This idler turns an AT10 belt, 30 mm wide, round at the far end of a linear axis, at up to 1,304 rpm and with at most 1,640 N in each run. The belt's pitch diameter here must be 73.2 mm, as at the driven end, so that the runs stay parallel. Inside go two ball bearings 6205 (25 x 52 x 15 mm) whose inner rings stand still, with a 2 mm retaining ring for a 52 mm bore between them; a side plate on each face is held by three M3 screws on a 59 mm circle, temperatures reach 50 °C, and 1,000 are needed a year.

A pitch diameter of 73.2 mm is 23 teeth of AT10. The pulley is sawn from toothed 6061-T6 bar, bored, tapped and anodised with the bearing seats masked.

Two bearings and the ring between them make 15 + 2 + 15 = 32 mm, and that is the pulley's width. The bearings end flush with its faces, so the side plates hold them in. It also leaves the belt 1 mm at each edge.

The outer rings turn with the belt's load standing still, so a loose fit would creep. The bore is 51.965 mm, a press of 0.035 on a full-size ring. Aluminium outgrows the steel ring by about 0.018 mm at 50 °C, and a 6205 may be 0.013 under size, which leaves 0.035 - 0.018 - 0.013 = 0.004 at worst. So 51.965 is the largest bore allowed: it must be made to 52 R6, 51.946 to 51.965 mm. P7 would let it reach 51.979, and a small ring would then creep when warm. The press takes up part of the bearings' clearance, so they must be C3.

The groove for the ring is 55 mm across and 2.15 wide, in the middle. The M3 threads lie between bore and teeth, with 2 mm of metal on the inside and 2.3 on the outside.

The part in build123d (millimetres):

```python
"""Return pulley."""

from math import cos, radians, sin, tan
from build123d import *

TEETH = 23
TOOTH_FLANK = 25
PULLEY_D = 71.4
PULLEY_W = 32
GAP_W, GAP_DEPTH, GAP_ROOT_R, GAP_TIP_R = 5.2, 2.35, 0.5, 1.2  # AT10 groove with little play: the belt's teeth bed on its floor
IDLER_BORE = 52
IDLER_PRESS = 0.035
IDLER_GROOVE_D = 55
IDLER_GROOVE_W = 2.15
RIM_PCD = 59
RIM_TAP = 7
RIM_DRILL = 8.5
THREAD = {3: (0.5, 2.5), 4: (0.7, 3.3), 6: (1, 5), 8: (1.25, 6.8), 12: (1.75, 10.2)}
SIDES = (-1, 1)


def outline(points, radius=0, plane=Plane.XY):
    """A closed outline through points, with its corners rounded."""
    with BuildSketch(plane) as sketch:
        with BuildLine():
            if radius:
                FilletPolyline(*points, radius=radius, close=True)
            else:
                Polyline(*points, close=True)
        make_face()
    return sketch.sketch


def symmetric(half):
    """The points of a half outline and of its mirror image about the upright axis."""
    return [*half, *[(-u, v) for u, v in reversed(half)]]


def turned(points):
    """The half section, (radius, z), of a round piece."""
    return outline(points, plane=Plane.XZ)


def polar(radius, angle):
    return radius * cos(radians(angle)), radius * sin(radians(angle))


def bolt_circle(diameter, count, start=0):
    return [polar(diameter / 2, start + k * 360 / count) for k in range(count)]


def tapped_hole(d, tap, drill):
    """A blind tapped hole down from z = 0, with the drill's point."""
    core = THREAD[d][1] / 2
    with BuildPart() as hole:
        revolve(turned([(0, 0), (d / 2, 0), (d / 2, -tap), (core, -tap), (core, -drill), (0, -drill - core * tan(radians(20)))]), Axis.Z)
    return hole.part


def toothed_section():
    """Stock toothed bar AT10, with a tooth on +x."""
    floor, depth = PULLEY_D / 2 - GAP_DEPTH, GAP_DEPTH + 1
    gap = outline(symmetric([(GAP_W / 2, floor), (GAP_W / 2 + depth * tan(radians(TOOTH_FLANK)), floor + depth)]))
    with BuildSketch() as section:
        Circle(PULLEY_D / 2)
        with PolarLocations(0, TEETH, 90):
            add(gap, mode=Mode.SUBTRACT)
        corners = section.vertices().group_by(lambda corner: Vector(corner).length, tol_digits=3)
        fillet([corner for corner in corners[-1] if abs(corner.Y) > 0.01], GAP_TIP_R)
        fillet(section.vertices().group_by(lambda corner: Vector(corner).length, tol_digits=3)[0], GAP_ROOT_R)
    return section.sketch


def toothed_ring(bore):
    with BuildPart() as pulley:
        extrude(toothed_section(), PULLEY_W / 2, both=True)
        Hole(bore / 2)
        chamfer([edge for edge in pulley.edges().filter_by(GeomType.CIRCLE) if edge.is_closed], 0.5)
    return pulley.part


RIM_HOLES = bolt_circle(RIM_PCD, 3)

with BuildPart() as pulley:
    add(toothed_ring(IDLER_BORE - IDLER_PRESS))
    Cylinder(IDLER_GROOVE_D / 2, IDLER_GROOVE_W, mode=Mode.SUBTRACT)
    with Locations(*[Plane((x, y, side * PULLEY_W / 2), z_dir=(0, 0, side)) for x, y in RIM_HOLES for side in SIDES]):
        add(tapped_hole(3, RIM_TAP, RIM_DRILL), mode=Mode.SUBTRACT)

result = pulley.part
```
